At a robot's elbow the shaft runs on out through one ear of the fork to carry another link, so that ear can't have a closed cap. This part retains the bearing there and holds a seal round the shaft's sleeve.

Distances are outward from the ear's machined face.
- Ear: 138 mm across, with a 95 mm bearing bore and three M6 threads, 14 deep, on a 110 mm circle, 120° apart.
- The bearing's outer ring ends at −7, with a 1 mm shim on it. It may be pressed only outside 85 mm diameter, with up to 3 kN.
- A ground sleeve, 70 mm across, swings inside.
- Lip seal 70 × 85 × 8, to keep dust out.
- The next link's hub swings past at 17.
- Supply: 400 a year.

Everything here is round and the middle is open, so the ring is turned from C45 tube, and only the screws' counterbores are milled.

A spigot of 94.9 mm enters the bearing bore and ends at −6, against the shim. Its bore of 85 mm keeps the pressure on the part of the outer ring that may take it. The flange is 138 mm across, like the ear.

The seal sits in an 85 mm recess from the outer side. A lip 4 mm thick, with a 76 mm hole, backs it and leaves 3 mm round the sleeve. The seal then lies between 5 and 13, so a thickness of 14 mm covers it and leaves 3 mm to the passing hub.

Screw heads must not use up that gap. The three M6 heads are 6 mm high and sink 6 mm deep, flush with the face, with 8 mm of steel under them. They carry 1 kN each.

The model, in build123d:

```python
"""Elbow ring."""

import math
from typing import NamedTuple
from build123d import *

LEAD_IN = 1  # chamfer at the end of the spigot
PLAY = 0.05  # clearance of a spigot, off the shaft
PITCH = {3: 0.5, 4: 0.7, 5: 0.8, 6: 1, 8: 1.25, 10: 1.5, 12: 1.75, 16: 2, 20: 2.5}
TAP_DRILL = {3: 2.5, 4: 3.3, 5: 4.2, 6: 5, 8: 6.8, 10: 8.5, 12: 10.2, 16: 14, 20: 17.5}
CLEAR = {3: 3.4, 4: 4.5, 5: 5.5, 6: 6.6, 8: 9, 10: 11, 12: 13.5, 16: 17.5, 20: 22}


def up(z, at=(0, 0)):
    return Plane((*at, z), x_dir=(1, 0, 0), z_dir=(0, 0, 1))


def polar(radius, angle):
    return radius * math.cos(math.radians(angle)), radius * math.sin(math.radians(angle))


def ring(radius, count, start=0.0):
    return [polar(radius, start + 360 * k / count) for k in range(count)]


def outline(points):
    """A flat face through corners (u, v), or (u, v, radius) where they are rounded."""
    with BuildSketch() as sketch:
        Polygon(*[p[:2] for p in points], align=None)
        for p in points:
            if len(p) > 2:
                fillet(sketch.vertices().sort_by_distance((*p[:2], 0))[0], p[2])
    return sketch.face()


def turned(profile, plane=Plane.XY):
    """The half section (r, z), revolved about the plane's normal."""
    with BuildPart() as part:
        revolve(plane * (Plane.XZ * outline(profile)), axis=Axis(plane.origin, plane.z_dir))
    return part.solid()


class Holes(NamedTuple):
    """A pattern of holes; kind: drill, ream or tap. sunk: the diameter and depth of a counterbore."""
    name: str
    plane: Plane
    points: list
    d: float
    depth: float
    kind: str = "drill"
    through: bool = False
    sunk: tuple | None = None
    fine: float = 0  # pitch, if not the coarse one
    point: float = 140  # the drill's angle

    @property
    def pitch(self):
        return self.fine or PITCH.get(self.d, 0)

    @property
    def pilot(self):
        """The drill's diameter."""
        if self.kind == "tap":
            return self.d - self.fine if self.fine else TAP_DRILL[self.d]
        return self.d - (0.2 if self.d <= 13 else 0.5) * (self.kind == "ream")

    @property
    def drilled(self):
        """The depth of the drilled hole at full diameter."""
        return self.depth + 3 * self.pitch * (self.kind == "tap" and not self.through)

    def places(self, lift=0.0):
        return [self.plane.location * Pos(*p, lift) for p in self.points]

    def solids(self):
        r, pilot = self.d / 2, self.pilot / 2
        mouth = [(self.sunk[0] / 2, 0), (self.sunk[0] / 2, -self.sunk[1]), (r, -self.sunk[1])] if self.sunk else [(r, 0)]
        below = [(pilot, -self.depth), (pilot, -self.drilled)] if self.drilled > self.depth else []
        point = 0 if self.through else pilot / math.tan(math.radians(self.point / 2))
        hole = turned([(0, 0), *mouth, (r, -self.depth), *below, (0, -self.drilled - point)])
        return [hole.moved(place) for place in self.places()]


def cuts(features):
    return [solid for feature in features for solid in feature.solids()]


class Taper(NamedTuple):
    """A taper roller bearing; the last three are the diameters of the abutments that clear its cage."""
    bore: float
    outside: float
    width: float
    cup: float  # width of the outer ring
    roller: float
    rollers: int
    at_cone: float
    behind_cup: float
    before_cup: float


LARGE = Taper(60, 95, 23, 17.5, 8.6, 24, 67, 85, 91)  # 32012, in the next link's hub; the ear's cylindrical roller bearing has the same bore and outside
LARGE_SEAL = (70, 85, 8)
CAP_THICK = 8
CAP_SPIGOT = 7
SHIM = 1
LARGE_CAP_SCREWS = ring(55, 3, 40)
LARGE_CORE = 76


def step_in(r, z):
    """The chamfered end of a spigot of radius r, whose end face lies at z and looks down."""
    return [(r - LEAD_IN, z), (r, z + LEAD_IN)]


RING_THICK = 14
ELBOW_RING_PROFILE = [(LARGE.behind_cup / 2, SHIM - CAP_SPIGOT), *step_in(LARGE.outside / 2 - PLAY, SHIM - CAP_SPIGOT), (LARGE.outside / 2 - PLAY, 0), (69, 0), (69, RING_THICK - 2), (67, RING_THICK),
                      (LARGE_SEAL[1] / 2 + 0.5, RING_THICK), (LARGE_SEAL[1] / 2, RING_THICK - 0.5), (LARGE_SEAL[1] / 2, 5), (LARGE_CORE / 2, 5), (LARGE_CORE / 2, 1), (LARGE.behind_cup / 2, 1)]
ELBOW_RING_CUTS = [Holes("screw holes", up(RING_THICK), LARGE_CAP_SCREWS, CLEAR[6], RING_THICK, through=True, sunk=(11, RING_THICK - CAP_THICK))]
profile = ELBOW_RING_PROFILE
features = ELBOW_RING_CUTS

with BuildPart() as piece:
    with BuildSketch(Plane.XZ):
        Polygon(*profile, align=None)
    revolve(axis=Axis.Z)
    if features:
        add(cuts(features), mode=Mode.SUBTRACT)

result = piece.part
```
